- Keeps the front bearing's outer ring in the flange of a servo motor.
- Datum: the bearing's rear face; z points rearward.
- Bearing: 47 mm outside, inner ring 28.6 mm across. An abutment on the outer ring must reach in to 41 mm or less. The ring stands 0.15 mm proud of the flange's hub.
- Flange: three 3.4 mm through holes on a 56 mm circle, at 90°, 210° and 330°. Screws can be driven only from the front; M3 tips reach z 2.6.
- Fitted before the stator, from behind, over a rotor 34.5 mm across and a rear bearing of 35 mm.
- Room: 70.6 mm across; potted windings start at z 3.3.
- Load: 147 N rearward thrust. Dry, up to 100 °C.
- 20,000 a year.

The screws come from the front and nothing fits behind, so this piece must be the nut. A 3 mm plate of DC01 steel, stamped, tapped M3 and zinc plated, does that. The screws engage 2.6 mm, about five pitches, for 49 N each, and 0.3 mm stays free to the windings.

The bore has to pass the 35 mm bearing and still reach inside 41 mm; 40 mm does both and stays far from the inner ring. Because the ring stands 0.15 mm proud, the plate clamps the bearing and not the hub.

The outline has three lobes. At each screw the edge lies 32.6 mm from the axis, which leaves 3.1 mm of steel outside the thread and clears the flange's wall. Between the lobes it draws in to about 27 mm, still well over the ring's edge at 23.5.

The part in OpenSCAD (millimetres):

```openscad
// Bearing retainer.

$fn = 96;

retainer_pcd = 56;
retainer_angle = 90;
retainer_t = 3;
retainer_id = 40;
screw_d = 3;

corner_steps = 12;
eps = 0.01;

function polar(radius, angle) = radius * [cos(angle), sin(angle)];

function unit(v) = v / norm(v);

// Arc of the given radius that rounds corner p between its neighbours a and b,
// for a convex outline drawn anticlockwise.
function rounded_corner(a, p, b, radius) =
    let (
        d1 = unit(p - a),
        d2 = unit(b - p),
        turn = atan2(cross(d1, d2), d1 * d2),
        start = p - d1 * radius * tan(turn / 2),
        centre = start + radius * [-d1.y, d1.x],
        first = atan2(d1.y, d1.x) - 90
    )
    [for (i = [0 : corner_steps]) centre + polar(radius, first + turn * i / corner_steps)];

// A closed figure; each corner is [point, radius].
module outline(corners) {
    n = len(corners);
    polygon([
        for (i = [0 : n - 1])
            each rounded_corner(
                corners[(i + n - 1) % n][0],
                corners[i][0],
                corners[(i + 1) % n][0],
                corners[i][1]
            )
    ]);
}

// Radius and angle of each corner, then its rounding
retainer_corners = [
    for (k = [0 : 2])
        for (c = [[33, -8.5, 3.5], [33, 8.5, 3.5], [29.5, 38, 20], [29.5, 82, 20]])
            [polar(c[0], retainer_angle + 120 * k + c[1]), c[2]]
];

module retainer() {
    difference() {
        linear_extrude(height = retainer_t)
            outline(retainer_corners);

        translate([0, 0, -eps])
            cylinder(d = retainer_id, h = retainer_t + 2 * eps);

        for (k = [0 : 2])
            rotate([0, 0, retainer_angle + 120 * k])
                translate([retainer_pcd / 2, 0, -eps])
                    cylinder(d = screw_d, h = retainer_t + 2 * eps);
    }
}

retainer();
```
